In the nose of a small UAV a steel hook takes the launch cord and one leg of the parachute's bridle. This part carries the hook between two cross walls.

Coordinates: x from the middle, y from the trailing edge, z out of the flat belly, which is the underside in flight but lies uppermost here.
- Walls: plywood, 6 mm thick, at y = 400 to 406 and y = 445 to 451.
- Hook: a 3 mm plate lying from x = −1.5 to 1.5, with four 4.3 mm holes at y = 417 and 434, z = −12 and −39.
- Loads: 200 N forward at launch; 540 N aft and slightly outward (3 outward to 10 aft) from an eye at y = 421, z = 11 when the canopy opens.
- The motor's screw washers come within x = 7.9.
- The belly skin bulges here: its inside rises from about z = −0.5 at y = 406 to about z = 11 at y = 445. Nothing stiff may reach below z = −50, where landing cushions work.
- 100 are needed each year.

The canopy's pull decides this part. It acts 36 mm above the middle of the screws, so it twists the joint by about 18 N m. The worst screw sees at most 410 N: 276 N from the twist and 135 N direct. In 6 mm plywood that is 410 / (4 × 6) = 17 MPa of bearing pressure, which the wood stands. Thicker stock would foul the motor's washers; 6 mm ends at x = 7.5.

The plate is 39 mm long between the walls and 48 mm high, from z = −2 to −50. At each end a tongue 16 mm high goes right through the wall, so the pull doesn't rest on a butt joint of glue alone. Laser cutting gives outline, tongues and the four 4.3 mm holes in one pass; varnish keeps out damp.

The model, in FreeCAD:

```python
"""Keel, drawn flat: x here is the aircraft's y, y here is its z, and z = 0 to 6 here is its x = 1.5 to 7.5."""

import FreeCAD as App
import Part
from FreeCAD import Vector

HEAVY_PLY = 6
FRONT_WALL_Y, FIREWALL_Y = 400, 445
SOLE_Z = -50
KEEL_TAB = (-42, -26)
HOOK_SCREWS = [(y, z) for y in (417, 434) for z in (-12, -39)]
MOUNT_Y = FIREWALL_Y + HEAVY_PLY


def window(x0, x1, y0, y1):
    return Part.makeBox(x1 - x0, y1 - y0, HEAVY_PLY, Vector(x0, y0, 0))


def holes(d, places):
    return [Part.makeCylinder(d / 2, HEAVY_PLY, Vector(x, y, 0)) for x, y in places]


keel = window(FRONT_WALL_Y + HEAVY_PLY, FIREWALL_Y, SOLE_Z, -2)
keel = keel.fuse(window(FRONT_WALL_Y, MOUNT_Y, *KEEL_TAB)).removeSplitter()
keel = keel.cut(holes(4.3, HOOK_SCREWS))

result = keel
Part.show(result)
```
